Design the little door that hides a robot's breaker and charging socket. It should vanish into the base cover when shut.

Coordinates: u sideways, v outward from the robot's axis, z above the floor.

- Opening in the cover: about 132 x 74 mm, centred at z 166.5. The cover's outside radius is 240 mm at z 118, 236 at z 180 and 226 at z 237, in one smooth arc.
- Hinge ears on a bracket inside: 3.2 mm holes on an upright axis at u -44, v 222.5. The free height between the ears is z 138.3 to 192. Headed 3 mm pins are available.
- A steel tab faces outward at v 221.5, u 40 to 54, up to z 155, for holding the hatch shut.
- It opens at least 70 degrees by hand; the cover has a finger notch.
- It encloses 24 V power wiring and must not feed a flame.
- No fastener may show. 1,500 a year.

The outside must continue a doubly curved cover, so I mould the hatch, in flame-retardant ABS because of the wiring behind it. The panel is 130 x 73 mm and 3 mm thick, with its outer face on the cover's own arc.

Two knuckles, about 1.5 mm thick round the pins, reach in to the hinge axis, just above the lower ear and just below the upper one, so the ears hold the hatch's height. Their holes are 2.9 mm, tight on the 3 mm pins, which then turn in the ears' 3.2 mm holes. The holes run across the mould's opening direction; a jig drills them afterwards, which saves a slide.

For the catch, a boss reaches in to v 221.5 opposite the steel tab, with a seat 6.1 mm across and 3 mm deep for a 6 x 3 mm magnet. A narrower hole runs on behind the seat as far as the panel, so the boss is not a solid lump. No fastener shows outside.

Nothing behind the panel may mark its visible face. The boss's ring and both knuckles are therefore no more than about 1.8 mm thick where they meet the panel, 60% of its 3 mm; at 3 mm they would sink the face. That makes the boss 8.3 mm across at its tip, with 1.1 mm of wall round the magnet's seat. The knuckles are thin from root to tip, since a thicker tip would catch in the mould. The upper knuckle's root ends about 1.4 mm inside the visible face; 1.5 mm further out, a corner of it would stand 0.13 mm proud.

I ask the designer of the hinge pins to have them knurled for only 1.5 mm under the head, the thickness of the knuckles there. Their present 3 mm of knurl would reach about 1 mm into the ears' holes, where the pins must turn.

The model, in build123d:

```python
"""Hatch, drawn facing -y: x is u, y is -v, and z is the height above the floor."""

import math
from build123d import *

SHEET = 2.28
WALL = 3
SEAM = 0.6
DRAFT = 1
BASE_R = 240
SEAM_Z = 118
COVER_BELLY, COVER_RIM = (236, 180), (226, 237)
HATCH_W = 130
HATCH_H = 73
HATCH_Z = 166.5
SHELF_Z = 136
EAR_Z = 192
HINGE_U = -44
HINGE_V = 222.5
CATCH_U = 47
CATCH_V = 221.5
CATCH_Z = 149
UP = (Align.CENTER, Align.CENTER, Align.MIN)
FRONT = Rot(90, 0, 0)


def turned(outline):
    """The solid of revolution of an outline of (r, z) points; an arc is given as its three points."""
    with BuildPart() as body:
        with BuildSketch(Plane.XZ):
            with BuildLine():
                runs = [item if isinstance(item[0], tuple) else (item,) for item in outline]
                for run, following in zip(runs, runs[1:] + runs[:1]):
                    if len(run) == 3:
                        ThreePointArc(*run)
                    if math.dist(run[-1], following[0]) > 1e-6:
                        Line(run[-1], following[0])
            make_face()
        revolve(axis=Axis.Z)
    return body.part


def prism(plane, w, h, r, depth, taper=0):
    """A rounded rectangle drawn out from a plane; a positive taper narrows it."""
    with BuildPart() as body:
        with BuildSketch(plane):
            RectangleRounded(w, h, r)
        extrude(amount=depth, taper=taper)
    return body.part


def ahead(y, z, x=0):
    """A plane at y that looks to the front."""
    return Plane((x, y, z), (1, 0, 0), (0, -1, 0))


def peg(d, length, draft=DRAFT):
    """A boss or core pin along z that is d across at z = 0 and grows by its draft."""
    return Solid.make_cone(d / 2, d / 2 + length * math.tan(math.radians(draft)), length)


def cover_wall(inset):
    return (BASE_R - inset, SEAM_Z + SEAM / 2), (COVER_BELLY[0] - inset, COVER_BELLY[1]), (COVER_RIM[0] - inset * 0.75, COVER_RIM[1] - inset)


def hatch_form():
    """The hatch's outside, as if it faced the front."""
    with BuildPart() as form:
        add(prism(ahead(-150, HATCH_Z), HATCH_W, HATCH_H, 4, 100))
        add(turned([(0, SEAM_Z + SEAM / 2), cover_wall(0), (0, COVER_RIM[1])]), mode=Mode.INTERSECT)
    return form.part


KNUCKLE_T = 1.6  # halfway along; with its draft it stays within 60% of the panel at the root, so that the visible face does not sink
KNUCKLE_ZS, KNUCKLE_HOLE = (SHELF_Z + SHEET + 0.2, EAR_Z - 0.3 - KNUCKLE_T), 2.9


def moulded_hatch():
    with BuildPart() as hatch:
        add(hatch_form())
        add(turned([(0, SEAM_Z + SEAM / 2), cover_wall(WALL), (0, COVER_RIM[1] - WALL)]), mode=Mode.SUBTRACT)
        # Two knuckles and the magnet's seat
        for z, reach in zip(KNUCKLE_ZS, (233.5, 229)):
            with BuildPart():
                with BuildSketch(Plane.XY.offset(z - 1)):
                    with Locations((HINGE_U, -HINGE_V)):
                        Circle(4)
                    Polygon((HINGE_U - 4, -HINGE_V), (HINGE_U - 4.5, 1 - reach), (HINGE_U + 4.5, -reach - 0.5), (HINGE_U + 4, -HINGE_V), align=None)
                extrude(amount=KNUCKLE_T + 2)
                add(prism(ahead(5 - HINGE_V, z + KNUCKLE_T / 2, HINGE_U), 20, KNUCKLE_T - 0.2, 0.5, 20, -0.7), mode=Mode.INTERSECT)
        # The magnet's boss is a tube that the panel closes
        with BuildPart():
            with Locations(Pos(CATCH_U, -CATCH_V, CATCH_Z) * FRONT):
                add(peg(8.3, 11))
                Cylinder(3.05, 3, align=UP, mode=Mode.SUBTRACT)
                add(peg(5.4, 12, -DRAFT), mode=Mode.SUBTRACT)
    return hatch.part


with BuildPart() as hatch:
    add(moulded_hatch())
    with Locations(*[(HINGE_U, -HINGE_V, z + KNUCKLE_T / 2) for z in KNUCKLE_ZS]):
        Cylinder(KNUCKLE_HOLE / 2, KNUCKLE_T + 1, mode=Mode.SUBTRACT)

result = hatch.part
```
